A truck's drive unit slides up and down on two upright rods, pressed down by a spring round each. Heights are from the top of the rod's socket.

- Socket: 30 mm bore, 75 mm deep, with an 8 mm cross hole 25 mm down for a spring pin.
- Drive unit: two dry bushes of 30 mm bore, 30 mm long, centred at 30 and 327 mm. They travel 15 mm down and 10 mm up.
- Spring cap: slides on the rod from 352 mm up. It ends in an 8 mm web with a 21 mm hole, whose top is at 384 mm. An M20 nut and locknut, 28 mm together, hold it down and set it 5 mm either way. The frame holds the cap sideways, and with it the rod's top.

Braking pushes the lower bush sideways with 4.5 kN. The spring pulls the rod upwards with up to 3.0 kN. Dry indoor use, constant small movement; 240 rods a year.

The bushes rub on this rod all day without grease, so it needs a hard, smooth and straight surface. Shafting bought induction hardened has all three, and isn't quenched again after turning, which could bend it.

It is 29.94 mm in diameter for 0.06 mm of play, and 491 mm long. Such shafting is stocked at 30 h6, 29.987 to 30 mm, so its diameter is first ground down by about 0.05 mm; the hard layer is over 1 mm deep and stays. Bending is worst with the unit at the top of its travel, the lower bush 40 mm above the socket: at most 4.5 kN × 40 mm = 180 Nm, or 68 MPa at the socket's mouth. The cross hole runs in the direction of braking, so it weakens the rod where bending strains it most. Of the 71 mm of rod in the socket 46 mm lie below the hole, which leaves it at most 180 × 46/71 = 117 Nm. On a section modulus of 1,440 mm³ that is 81 MPa, and about twice as much at the hole's edge: the highest stress in the rod, but below the 250 MPa or so that such steel bears in endless reversal.

The full diameter ends at 371 mm. The cap's web can then come down by its full 5 mm of setting before it meets the shoulder. A groove 16.4 mm in diameter and 5 mm wide lets the thread run out, and carries 3,000/211 = 14 MPa. The M20 thread reaches 420 mm, enough for both nuts at the highest setting. The 8 mm cross hole takes the spring's pull into the socket.

The part in build123d (millimetres):

```python
"""Guide rod, upright. z is measured from the floor; the top of the socket is at z = 235."""

from math import radians, sin, tan
from build123d import *

CUT = Mode.SUBTRACT
X, Y, Z = Vector(1, 0, 0), Vector(0, 1, 0), Vector(0, 0, 1)


def seat(x, y, z, way=Z):
    """A place whose z axis points out of the work, as a screw's head does."""
    return Plane((x, y, z), x_dir=Y if abs(way.X) > 0.9 else X - way * way.X, z_dir=way).location


DECK_Z = 160
BOSS_Z = 435
ROD_D = 30
SPRING_SET = 160
CAP_Z = BOSS_Z + SPRING_SET
CAP_T = 24
CAP_WEB = 8
CAP_SETTING = 5
ROD_NECK, ROD_TOP = CAP_Z + CAP_T - CAP_WEB - CAP_SETTING, CAP_Z + CAP_T + 36
SOCKET_D, SOCKET_TOP = 50, 235
ROD_PIN = seat(-SOCKET_D / 2, 0, SOCKET_TOP - 25, -X)
PIN_PLAY = 0.06


def trace(corners, closed=True):
    """Lines and arcs through corners (u, v) or (u, v, radius)."""
    points, turns, edges = [Vector(*c[:2]) for c in corners], [], []
    for k, (p, corner) in enumerate(zip(points, corners)):
        if len(corner) > 2 and corner[2]:
            a, b, r = (points[k - 1] - p).normalized(), (points[(k + 1) % len(points)] - p).normalized(), corner[2]
            half = radians(a.get_angle(b)) / 2
            turns.append((p + a * (r / tan(half)), p + (a + b).normalized() * (r / sin(half) - r), p + b * (r / tan(half))))
        else:
            turns.append((p,))
    for k, turn in enumerate(turns):
        if len(turn) == 3:
            edges.append(Edge.make_three_point_arc(*turn))
        following = turns[(k + 1) % len(turns)][0]
        if (closed or k + 1 < len(turns)) and (following - turn[-1]).length > 1e-4:
            edges.append(Edge.make_line(turn[-1], following))
    return Wire(edges)


def shape(*corners):
    return Face(trace(corners))


def turned(*corners, at=Location(), mode=Mode.ADD):
    """Revolves corners (radius, z) about the z axis of a place."""
    revolve(at * (Plane.XZ * shape(*corners)), Axis(at.position, Plane(at).z_dir), mode=mode)


def drilled(places, d, depth, start=0):
    """Holes from start to depth below these places."""
    with Locations(*[p * Pos(0, 0, -start) for p in places]):
        Cylinder(d / 2, depth - start, align=(Align.CENTER, Align.CENTER, Align.MAX), mode=CUT)


def finished(part):
    return part.part.solid() if len(part.part.solids()) == 1 else part.part


foot, neck, r = DECK_Z + 4, ROD_NECK, (ROD_D - PIN_PLAY) / 2
with BuildPart() as part:
    turned((0, foot), (r - 1, foot), (r, foot + 1), (r, neck - 1), (r - 1, neck), (8.2, neck), (8.2, neck + 5), (10, neck + 5), (10, ROD_TOP - 1.8), (8.2, ROD_TOP), (0, ROD_TOP))
    drilled([ROD_PIN], 8, SOCKET_D)

result = finished(part)
```
